An air cylinder of 32 mm bore lies parallel to a machine frame, held by a bracket at each end. Design the bracket. Heights are from the frame and distances outward from the cap's flat face.

- Cylinder axis: 32 mm high. A spigot of 25 mm at most stands out round it and passes right through, with the rod.
- Cap: four M6 threads on a 33 mm square centred on the axis. Screw heads are 10 mm across, washers 12 mm.
- Frame: two M6 threads, 22 mm out and 16 mm either side of the axis, with 12 mm washers. The frame may be slightly uneven. Allow 0.5 mm of adjustment each way.
- Thrust: 804 N along the axis, reversing at each stroke. One bracket may briefly carry it all without permanent bending.
- Room: 50 mm wide, 40 mm out, 60 mm high.
- Mass: 70 g at most.
- Indoors, -20 to 80 °C.
- 20,000 a year, at low cost.

At this volume I die-cast an L in A380 aluminium, so that the bore and screw holes need no machining. Only the two 7 mm frame holes are drilled.

The lower cap washers reach down to 32 - 16.5 - 6 = 9.5 mm above the frame. An 8 mm base and an R1.5 corner just fill that. The upright is 8 mm thick too. The base is weakest through its bolt holes: 804 N × 27.5 mm on a modulus of 205 mm³ gives 108 MPa, against a yield of 159. A small central gusset stiffens the corner, and a pocket from below thins the lump of metal under it.

The spigot seats in a 25.1 mm land only 1 mm long, and the bore tapers open to 26 mm in front so that the core draws. Screw holes narrow to 6.6 mm, with mouths of 7.6 to leave a seat for the heads.

Under the base, a 1.8 mm relief leaves two rails and a heel, so a high spot between the bolts does not rock it.

The model, in CadQuery:

```python
"""Foot bracket."""

import cadquery as cq
from math import hypot, radians, sqrt, tan

SQUARE = 33
BORE = 25.1  # cast to size
BORE_MOUTH = 26  # widened by the core's draft
SCREW_HOLE, SCREW_MOUTH = 6.6, 7.6  # small mouths leave full seats for M6 cap screws at 6 N m
LAND = 1  # the straight part of each cored hole
AXIS_HEIGHT = 32
BOLT_SPACING = 32
BOLT_OFFSET = 22  # a pair on the CETOP body of 98 + stroke has the standard span of 142 + stroke
BOLT_HOLE, BOLT_MOUTH = 7, 8
LEAD_IN = 1  # behind the bore and under the bolt holes
WIDTH = 45
DEPTH = 35
LEG = 8  # thickness of upright and base
WEB = 6
RING = 37.5
BOSS = 12.6
NOOK = 1  # radius between ring and boss
BASE_CORNER = 6.5
HEEL_ROUND = 2
GUSSET_WIDTH, GUSSET_HEIGHT, GUSSET_LENGTH = 7, 5, 7.5
RELIEF = 1.8  # depth of the channel under the base
RAIL = 14  # the rails beside it run back to the heel
HEEL, HEEL_CORNER = 11, 2  # it bears on the frame over the whole width
POCKET, POCKET_Y, POCKET_TOP = (9, 5), -6, 6.5  # cores the heel out under the gusset
EDGE_ROUND = 0.8
ROOT_ROUND = 1.5  # in the loaded corner and round the gusset
MARK, MARK_DEPTH = 4.5, 0.3
MARK_GRID = (26, 18.5)
MARK_HEIGHT = 4.9
DRAFT = 1
GUSSET_DRAFT = 3
BORE_DRAFT = 3.5
PIN_DRAFT = 5  # on the small cores
RING_DRAFT = 10
BORE_WAIST, SCREW_WAIST = LEG - LEAD_IN - LAND / 2, LEG / 2  # from the front face to the middle of the land
HEIGHT = AXIS_HEIGHT + WIDTH / 2
TOP_CORNER = (WIDTH - SQUARE) / 2
BOLTS = [(side * BOLT_SPACING / 2, -BOLT_OFFSET) for side in (-1, 1)]
FLOOR = cq.Plane.named("XZ", (0, -WEB, AXIS_HEIGHT))  # centred on the bore, looking forward
FRONT = cq.Plane.named("XZ", (0, -LEG, AXIS_HEIGHT))


def sharp_edges(part):
    """The edges at which two faces meet at an angle."""
    solid = part.val()
    edges = []
    for edge in solid.Edges():
        middle = edge.positionAt(0.5)
        pair = [face.normalAt(middle) for face in edge.ancestors(solid, "Face").Faces()]
        if pair[0].getAngle(pair[-1]) > radians(1):
            edges.append(edge)
    return edges


def ring_outline(height):
    """The outline of the ring with its bosses, at a height above the sunk floor."""
    inset = height * tan(radians(RING_DRAFT))
    ring, boss, nook = RING / 2 - inset, BOSS / 2 - inset, NOOK + inset
    # Centre of a nook, with the boss on the x axis
    to_ring, to_boss, spread = RING / 2 + NOOK, BOSS / 2 + NOOK, SQUARE / sqrt(2)
    x = (spread**2 + to_ring**2 - to_boss**2) / (2 * spread)
    y = sqrt(to_ring**2 - x**2)
    # Middle of the nook's arc
    ux, uy = (spread - x) / to_boss - x / to_ring, y / to_boss + y / to_ring
    reach = nook / hypot(ux, uy)
    nook_x, nook_y = x + ux * reach, y - uy * reach
    k, m = ring / to_ring, boss / to_boss
    path = [
        (y * k, -x * k),
        (ring / sqrt(2), -ring / sqrt(2)),
        (x * k, -y * k),
        (nook_x, -nook_y),
        (spread + (x - spread) * m, -y * m),
        (spread + boss, 0),
        (spread + (x - spread) * m, y * m),
        (nook_x, nook_y),
        (x * k, y * k),
    ]
    points = [cq.Vector(px, py, height) for px, py in path]
    quarter = [cq.Edge.makeThreePointArc(*points[i:i + 3]) for i in (0, 2, 4, 6)]
    return cq.Wire.assembleEdges([
        edge.rotate(cq.Vector(0, 0, 0), cq.Vector(0, 0, 1), 45 + 90 * turn)
        for turn in range(4) for edge in quarter
    ])


def fields():
    """The room sunk into the upright above and beside the ring."""
    depth = LEG / 2
    ring = cq.Solid.makeLoft([ring_outline(0), ring_outline(depth)], True)
    room = (
        cq.Workplane("XY")
        .box(2 * WIDTH, HEIGHT, depth, centered=(True, False, False))
        .translate((0, NOOK - SQUARE / 2, 0))  # below this the upright keeps its full thickness
        .cut(cq.Workplane(obj=ring))
        .faces("<Z").edges("%CIRCLE").fillet(EDGE_ROUND)
    )
    return cq.Workplane(obj=room.val().moved(cq.Location(FLOOR)))


def channel():
    """The room under the base between the heel and two round-nosed rails."""
    rails = (
        cq.Workplane("XY", origin=(0, 0, RELIEF))
        .pushPoints([(side * BOLT_SPACING / 2, BASE_CORNER - DEPTH / 2) for side in (-1, 1)])
        .slot2D(DEPTH + RAIL, RAIL, 90)
        .extrude(-LEG)
    )
    return (
        cq.Workplane("XY", origin=(0, 0, RELIEF))
        .center(0, -HEEL - DEPTH / 2)
        .rect(BOLT_SPACING, DEPTH)
        .extrude(-LEG)
        .cut(rails)
        .edges("|Z and >Y").fillet(HEEL_CORNER)
        .faces(">Z").edges("%CIRCLE").fillet(EDGE_ROUND)  # runs on along rails and heel
    )


def pocket():
    """The room cored out of the heel from below."""
    outline = cq.Sketch().rect(*POCKET).vertices().fillet(HEEL_CORNER).reset()
    return (
        cq.Workplane("XY", origin=(0, POCKET_Y, 0))
        .placeSketch(outline)
        .extrude(POCKET_TOP, taper=PIN_DRAFT)
        .faces(">Z").edges().fillet(EDGE_ROUND)
    )


def gusset():
    """The wedge in the inside corner. It starts inside both legs."""
    top, toe = cq.Vector(-LEG, LEG + GUSSET_HEIGHT), cq.Vector(-LEG - GUSSET_LENGTH, LEG)
    top, toe = top + (top - toe) * (1 / 3), toe + (toe - top) * (1 / 3)
    slope = tan(radians(GUSSET_DRAFT))
    back, front = GUSSET_WIDTH / 2 + LEG * slope, GUSSET_WIDTH / 2 - 2 * LEG * slope
    plan = (
        cq.Workplane("XY")
        .polyline([(-back, 0), (-front, -3 * LEG), (front, -3 * LEG), (back, 0)])
        .close()
        .extrude(3 * LEG)
    )
    return (
        cq.Workplane("YZ")
        .polyline([(top.x, top.y), (toe.x, toe.y), (top.x, toe.y)])
        .close()
        .extrude(GUSSET_WIDTH, both=True)
        .intersect(plan)
        .edges(cq.selectors.LengthNthSelector(-1)).fillet(EDGE_ROUND)
    )


def cored_hole(d, mouth, back_mouth, waist, taper):
    """A hole in the upright, cast by two tapered cores that meet in the middle of its land."""
    slope, front = tan(radians(taper)), waist - LAND / 2
    ease = (mouth - d) / 2 - front * slope
    return (
        cq.Workplane("XZ")
        .polyline([(0, 0), (0, -LEG), (back_mouth / 2, -LEG), (d / 2, -front - LAND), (d / 2, -front),
                   (d / 2 + (front - ease) * slope, -ease), (mouth / 2, 0)])
        .close()
        .revolve(360, (0, 0, 0), (0, 1, 0))
        .val()
    )


def bore():
    """The seat of the cap's spigot, with a lead-in behind."""
    return cored_hole(BORE, BORE_MOUTH, BORE + 2 * LEAD_IN, BORE_WAIST, BORE_DRAFT)


def screw_hole():
    """A clearance hole for M6, cored from both faces."""
    return cored_hole(SCREW_HOLE, SCREW_MOUTH, SCREW_MOUTH, SCREW_WAIST, PIN_DRAFT)


def in_root(edge):
    """Whether an edge lies in the inside corner or round the foot of the gusset."""
    c = edge.Center()
    on_upright = abs(c.y + LEG) < 0.01 and LEG - 0.01 < c.z < 2 * LEG
    on_base = abs(c.z - LEG) < 0.01 and -2 * LEG < c.y < -LEG + 0.01
    return abs(c.x) < WIDTH / 3 and (on_upright or on_base)


def casting():
    """The bracket without its bolt holes."""
    # Drafted block, cut back to an L
    outline = cq.Sketch().rect(WIDTH, 2 * HEIGHT).vertices().fillet(TOP_CORNER).reset()
    legs = (
        cq.Workplane("YZ")
        .polyline([(0, 0), (-DEPTH, 0), (-DEPTH, LEG), (-LEG, LEG), (-LEG, 2 * HEIGHT), (0, 2 * HEIGHT)])
        .close()
        .extrude(WIDTH, both=True)
    )
    body = (
        cq.Workplane("XZ")
        .placeSketch(outline)
        .extrude(DEPTH, taper=DRAFT)
        .intersect(legs)
    )
    body = body.edges("<Y").edges("<X or >X").fillet(BASE_CORNER)
    body = body.edges(">Y").edges("<Z").fillet(HEEL_ROUND)
    # Gusset, blended into the inside corner
    body = body.union(gusset())
    body = body.edges().filter(in_root).fillet(ROOT_ROUND)
    # Sunk fields and channel, then every edge rounded
    body = body.cut(fields()).cut(channel())
    body = body.newObject(sharp_edges(body)).fillet(EDGE_ROUND)
    body = body.cut(pocket())
    # Ejector marks
    body = body.cut(cq.Workplane(FRONT).rarray(*MARK_GRID, 2, 2).circle(MARK / 2).extrude(-MARK_DEPTH))
    body = body.cut(
        cq.Workplane("XZ", origin=(0, -DEPTH, MARK_HEIGHT)).circle(MARK / 2).extrude(-MARK_DEPTH)
    )
    # Bore and screw holes
    body = body.cut(cq.Workplane(obj=bore().moved(cq.Location(FRONT))))
    screw = screw_hole()
    return body.cut(
        cq.Workplane(FRONT)
        .rarray(SQUARE, SQUARE, 2, 2)
        .eachpoint(lambda loc: screw.moved(loc), useLocalCoordinates=True)
    )


bracket = (
    casting()
    .copyWorkplane(cq.Workplane("XY", origin=(0, 0, LEG)))
    .pushPoints(BOLTS)
    .cskHole(BOLT_HOLE, BOLT_MOUTH, 90)
)
bracket = (
    bracket.faces("<Z")
    .edges("%CIRCLE")
    .filter(lambda edge: abs(edge.radius() - BOLT_HOLE / 2) < 0.01)
    .chamfer(LEAD_IN)
)

result = bracket
```
